A swinging lever inside a vacuum valve moves the gate's carrier through a ball bearing, 8 × 22 × 7 mm, that rolls in a slot, and this pin joins bearing to lever. Taking the lever's bearing-side face as datum, the lever is 7 mm thick with a 12 mm hole and passes 2.5 mm from a body panel on its far side, where nothing may stick out; the bearing starts at 12 mm, with 11.5 mm free behind it. A stalled drive puts 1 kN across the bearing's middle, the pin must not loosen or shed its bearing at 1e-8 mbar or in bakes at 150 °C, and the valve maker needs 300 a year.

The load sits 12 + 3.5 = 15.5 mm out from the lever, so bending is highest at the lever's face. With 15.5 N·m on the 12.05 mm seat, the stress is 32 × 15,500 / (π × 12.05³) = 90 MPa, less than half the yield of 304. A pin of 8 mm all along would see 308 MPa and bend.

The pin is turned in steps from one bar:

- a 7 mm long seat with 0.05 mm of press fit and a chamfered end. It finishes flush with the lever and is tack-welded, so that a bake can't loosen it;
- a 12.5 mm collar, 12 mm long, that stops against the lever and sets the bearing's place;
- a 7.99 mm journal, a push fit for the bearing;
- a groove of 6 mm diameter for a standard clip, 0.1 mm beyond the bearing. It lies outside the loaded length, so it doesn't weaken the pin.

The part in build123d (millimetres):

```python
"""Drive pin."""

from build123d import *

BODY_T = 48
PANEL_T = 4
ROOM_T = BODY_T - 2 * PANEL_T
SEAT_Y = -9.6
SUPPORT_Y = 19.5
GATE_T = 6.3
COUNTER_T = 4.5
CARRIER_T = 12
STAND_OFF = 0.3  # gap between the shut gate's plate and the valve face that it seals against
GATE_Y, COUNTER_Y = SEAT_Y + STAND_OFF + GATE_T, SUPPORT_Y - COUNTER_T
PACK_Y = (GATE_Y + COUNTER_Y) / 2
CARRIER_Y = PACK_Y - CARRIER_T / 2
LEVER_T = 7
LEVER_GAP = 2.5
LEVER_Y = LEVER_GAP + LEVER_T - ROOM_T / 2
ROLLER, ROLLER_CLIP = (8, 22, 7), (6, 12, 0.7)  # bore, outside and width of bearing 608 and of DIN 6799 size 6
ROLLER_Y = CARRIER_Y + 1.5
PIN_SEAT, PIN_COLLAR = (12, LEVER_T), (12.5, ROLLER_Y - LEVER_Y)  # diameter, length
CLIP_GAP, CLIP_GROOVE, CLIP_END = 0.1, 0.75, 1.35
PRESS = {6: 0.03, 12: 0.05}  # interference by diameter
SEAT_FIT = 0.01


def pressed(d):
    return d + PRESS[d]


def disc(d, z0, z1, mode=Mode.ADD):
    """Feature: a round boss or bore between two levels, at the current places."""
    with Locations((0, 0, (z0 + z1) / 2)):
        Cylinder(d / 2, abs(z1 - z0), mode=mode)


def rim(part, d, *levels):
    """The round edges of one diameter at the given levels."""
    return [e for e in part.edges().filter_by(GeomType.CIRCLE)
            if abs(e.radius - d / 2) < 1e-3 and any(abs(e.arc_center.Z - z) < 1e-3 for z in levels)]


seat = PIN_SEAT
collar = PIN_COLLAR
bearing = ROLLER
clip = ROLLER_CLIP

groove = collar[1] + bearing[2] + CLIP_GAP
with BuildPart() as p:
    disc(pressed(seat[0]), -seat[1], 0)
    chamfer(rim(p, pressed(seat[0]), -seat[1]), 0.4)
    disc(collar[0], 0, collar[1])
    disc(bearing[0] - SEAT_FIT, 0, groove)
    disc(clip[0], 0, groove + CLIP_GROOVE)
    disc(bearing[0] - SEAT_FIT, groove + CLIP_GROOVE, groove + CLIP_GROOVE + CLIP_END)

result = p.part
```
